The door of a gel imager is a plastic skin, open at back and top, closed by this part. Heights are from the bench, widths from the door's middle; hinges are left.

- Carry an 8 mm foam ring, centre line 316 x 224 mm, centred 140 mm high.
- Hinge screws, M4: 175 mm left, 47.5, 78.5, 207.5 and 238.5 mm high.
- Skin bosses for 3.5 mm screws: 150 mm each side, 42, 141 and 240 mm high.
- Strike rivets, 3 mm: 174 mm right, 127 and 175 mm high. The catch pulls 35 N.
- Fingers pull with up to 40 N at the right edge, where the skin's side is cut back 15.5 mm from 192.5 mm up.
- The casing's brow overhead rises forward at 21 degrees.
- A magnet 164 mm right must work a reed switch above this part.
- An aluminium shelf holder is welded on.
- Wiped with water and ethanol.
- 600 a year.

One sheet has to give a flat sealing face, a finger grip and a top for the door. I cut and fold it from 1.5 mm 5052-H32 aluminium, painted black. The aluminium shelf holder welds to it, and unlike steel it does not screen the magnet from its reed switch.

The right edge steps forward 17 mm into a finger recess about 72 mm high, which meets the skin's cut-back side. With 40 N on its floor, 10 mm from the inner fold, which is 63 mm long, the sheet sees 40 x 10 / (63 x 1.5² / 6) = 17 MPa.

The top flange slopes at the brow's 21 degrees and stays about 3 mm below it. It covers most of the skin's open top, stiffens the upper edge and takes the magnet on its underside.

Holes are 4.5 mm for the hinge screws, 3.9 mm for the skin's and 3.1 mm for the rivets. None lies under the foam, and screw heads cover the six inside its ring, so none breaks the seal.

The part in OpenSCAD (millimetres):

```openscad
// Door liner.

$fn = 96;
eps = 0.01;

SIDES = [-1, 1];
M4_CLEAR = 4.5;
TAPPING_CLEAR = 3.9;
SKIN = 3;
BROW = 276;
JAMB_TOP = 263;
T = 1.5;
DOOR_HALF = 185;
DOOR_RIM = 27;
DOOR_BOTTOM = 23.5;
LINER = DOOR_RIM + T;
LINER_TOP = [[LINER - T / 2, JAMB_TOP - 2], [1, JAMB_TOP + 8.2]];  // the flange that slopes up under the brow
KNUCKLE = 4.5;
HINGE_Y = 188;
HINGE_Z = [63, 223];
HINGE_SCREW = [-13, 15.5];
HINGE_X = LINER + KNUCKLE;
LATCH_Y = -174;
CATCH_Z = 151;
PULL_X = 11.5;
PULL_Z = 192.5;

mid = LINER - T / 2;
pull = -170 - T / 2;

// A block between two x, two y and two z.
module box(x, y, z) {
    translate([x[0], y[0], z[0]])
        cube([x[1] - x[0], y[1] - y[0], z[1] - z[0]]);
}

// The left normal of the leg from p to q.
function normal(p, q) = [p[1] - q[1], q[0] - p[0]] / norm(q - p);

// One face of a bend at p, between legs with normals a and b.
function bend(p, a, b, s, t) =
    let (
        turn = sign(cross(a, b)),
        centre = p + turn * 1.5 * t * (a + b) / (1 + a * b),
        from = atan2(a[1], a[0]),
        sweep = atan2(cross(a, b), a * b),
        steps = ceil(abs(sweep) * $fn / 360),
        r = s * t / 2 - turn * 1.5 * t
    )
    [for (i = [0:steps])
        let (angle = from + sweep * i / steps)
        centre + r * [cos(angle), sin(angle)]];

// One face of a bent sheet, s = 1 to the left of its centre line and -1 to the right.
function face(points, s, t) =
    let (
        last = len(points) - 1,
        normals = [for (i = [0:last - 1]) normal(points[i], points[i + 1])]
    )
    [
        points[0] + s * t / 2 * normals[0],
        for (i = [1:last - 1])
            each bend(points[i], normals[i - 1], normals[i], s, t),
        points[last] + s * t / 2 * normals[last - 1]
    ];

// Sheet along a centre line, bent at an inner radius of one thickness, from start to end along z.
module bent(points, start, end, t = T) {
    left = face(points, 1, t);
    right = face(points, -1, t);
    translate([0, 0, start])
        linear_extrude(end - start)
            polygon(concat(left, [for (i = [len(right) - 1:-1:0]) right[i]]));
}

// A hole down the shank of a fastener whose head looks along x.
module bore(place, d, depth) {
    translate(place)
        rotate([0, 90, 0])
            translate([0, 0, -depth - eps])
                cylinder(d = d, h = depth + 2 * eps);
}

difference() {
    union() {
        difference() {
            union() {
                box([DOOR_RIM, LINER], [2 - DOOR_HALF, DOOR_HALF - 2], [DOOR_BOTTOM, PULL_Z - 2]);
                box([DOOR_RIM, LINER], [pull + 3, DOOR_HALF - 2], [PULL_Z - 8, JAMB_TOP - 7]);

                // the finger pocket
                bent([
                    [mid, pull + 10],
                    [mid, pull],
                    [PULL_X - T / 2, pull],
                    [PULL_X - T / 2, SKIN + 0.6 - DOOR_HALF]
                ], PULL_Z, JAMB_TOP + 2);
            }
            box([DOOR_RIM - 3, LINER + eps], [pull - T, pull + 11], [JAMB_TOP - 7, BROW]);
        }
        rotate([90, 0, 0])
            bent(concat([[mid, JAMB_TOP - 10]], LINER_TOP), 4 - DOOR_HALF, -pull - 3);
    }

    // door screws
    for (z = [42, 141, 240], s = SIDES)
        bore([LINER, s * 150, z], TAPPING_CLEAR, T);

    // door leaf screws
    for (z = HINGE_Z, s = SIDES)
        bore([HINGE_X - 0.3, HINGE_Y + HINGE_SCREW[0], z + s * HINGE_SCREW[1]], M4_CLEAR, 2 * KNUCKLE);

    // rivets
    for (s = SIDES)
        bore([LINER + T, LATCH_Y, CATCH_Z + s * 24], 3.1, 2 * T);
}
```
